A push linkage drives the carriage of a vacuum gate valve. This part is its carriage end, and also the place where its length is set. Take the pin's centre as datum and x along the linkage.

- The carriage's eye is 10 mm thick, with a 13 mm end radius. A 1 mm bronze washer, 19 mm across, lies on each side of it. The carriage is no thicker than that within 26 mm of the pin.
- The pin is 9.95 mm in diameter and holds a fork 20 mm wide overall.
- The linkage's rod has an M12 x 1 thread that ends at x 58, give or take 5 mm. A jam nut locks it.
- The valve's wall is 13 mm from the eye's middle plane.

The linkage swings 60° and carries 1.8 kN. Length must be settable in steps of 0.5 mm. High vacuum all round, so no air may be trapped. 120 a year.

The fork's slot is 12.4 mm: the eye, two washers and 0.4 mm of play. In a 20 mm square section that leaves cheeks of 3.8 mm. Beside the 10 mm pin hole they offer 76 mm², so 1.8 kN gives 24 MPa, and 304L, milled from bar, is ample. The end is rounded to 10 mm radius about the pin, so that it swings clear of the carriage.

The body is 74 mm long from the pin. Its thread is 22 mm deep, which gives the rod 16 mm of engagement at the nominal setting and room to go either way. The fork fits the eye either way up, so half a turn is the smallest step, and with a 1 mm pitch that is 0.5 mm.

A 5 mm hole runs from the bottom of the thread into the slot and lets the air out from behind the rod.

The model, in FreeCAD:

```python
"""Clevis. The carriage's end of the lower linkage, tapped M12 x 1 and vented into its fork."""

import FreeCAD as App
import Part
from FreeCAD import Vector

SIDE_PLAY = 0.4
PIN_D = 10
LEVER_T = 10
ROD_D = 12
FINE_PITCH = 1
FORK_W, CLEVIS_L, CLEVIS_SLOT, CLEVIS_TAP, CLEVIS_VENT = 20, 74, 40, 22, 5
THRUST_WASHER = (10.3, 19, 1)
FORK_GAP = LEVER_T + 2 * THRUST_WASHER[2] + SIDE_PLAY


def drill(shape, d, depth):
    return shape.cut(Part.makeCylinder(d / 2, depth, Vector(CLEVIS_L, 0, 0), Vector(-1, 0, 0)))


def fork(length):
    """A forked end along +X, with its pin at the origin."""
    r = FORK_W / 2
    end = Part.Arc(Vector(0, r, -r), Vector(-r, 0, -r), Vector(0, -r, -r)).toShape()
    sides = Part.makePolygon([
        Vector(0, -r, -r),
        Vector(length, -r, -r),
        Vector(length, r, -r),
        Vector(0, r, -r),
    ])
    outline = Part.Wire([end] + sides.Edges)
    body = Part.Face(outline).extrude(Vector(0, 0, FORK_W))
    body = body.cut(Part.makeCylinder(PIN_D / 2, FORK_W, Vector(0, 0, -r)))

    g = FORK_GAP / 2
    end = Part.Arc(
        Vector(CLEVIS_SLOT, -r, -g),
        Vector(CLEVIS_SLOT + g, -r, 0),
        Vector(CLEVIS_SLOT, -r, g),
    ).toShape()
    sides = Part.makePolygon([
        Vector(CLEVIS_SLOT, -r, g),
        Vector(-CLEVIS_SLOT, -r, g),
        Vector(-CLEVIS_SLOT, -r, -g),
        Vector(CLEVIS_SLOT, -r, -g),
    ])
    slot = Part.Wire([end] + sides.Edges)
    return body.cut(Part.Face(slot).extrude(Vector(0, FORK_W, 0)))


clevis = fork(CLEVIS_L)
clevis = drill(clevis, ROD_D, CLEVIS_TAP)
clevis = drill(clevis, ROD_D - FINE_PITCH, CLEVIS_TAP + 3 * FINE_PITCH)
clevis = drill(clevis, CLEVIS_VENT, CLEVIS_L - CLEVIS_SLOT)

result = clevis.removeSplitter()
Part.show(result)
```
